- Keeps a toy robot's leg link at its distance from the body.
- It sits on a fixed 2 mm steel rod and need not turn.
- Datum: the outer face of the body's side plate. The link's inner face is at 10 mm.
- The link is 1 mm PVC sheet with a slot 2.3 mm wide. It slides 5.4 mm across the end of this part and rocks 8° each way, 54 times a minute.
- The loaded leg pushes the link against this part with about 0.6 N.
- No lubricant, as pupils touch it.
- Two per robot, 600 a year.

The link rubs dry on the sleeve's end, so the sleeve is nylon, which slides on PVC without grease. It is a plain tube turned from rod.

Length is 9.9 mm, which leaves the link 0.1 mm of play in the 10 mm gap. The 2.1 mm bore slips over the rod by hand.

The outside diameter is the real choice. The slot is 2.3 mm wide, and the sleeve has to bear on the sheet on both sides of it. At 3.5 mm it overlaps each edge by 0.6 mm. A 0.2 mm chamfer on the outer edge keeps it from scraping the sheet, and a little over 1 mm² of contact is left. At 0.6 N that is about half a megapascal, low enough for slow dry sliding.

CAD program (CadQuery, mm):

```python
"""Long sleeve."""

import cadquery as cq

T = 1  # rigid PVC
PLAY = 0.1  # end play on each side of a running piece
SIDE_X = 10
SLEEVE_D, SLEEVE_BORE = 3.5, 2.1  # loose spacers on the guide rod
EDGE = 0.2
LINK_X = 21
LONG_SLEEVE_L = LINK_X - PLAY - SIDE_X - T

result = (
    cq.Workplane("XY")
    .circle(SLEEVE_D / 2)
    .extrude(LONG_SLEEVE_L)
    .faces(">Z")
    .edges()
    .chamfer(EDGE)
    .faces(">Z")
    .workplane()
    .hole(SLEEVE_BORE)
)
```
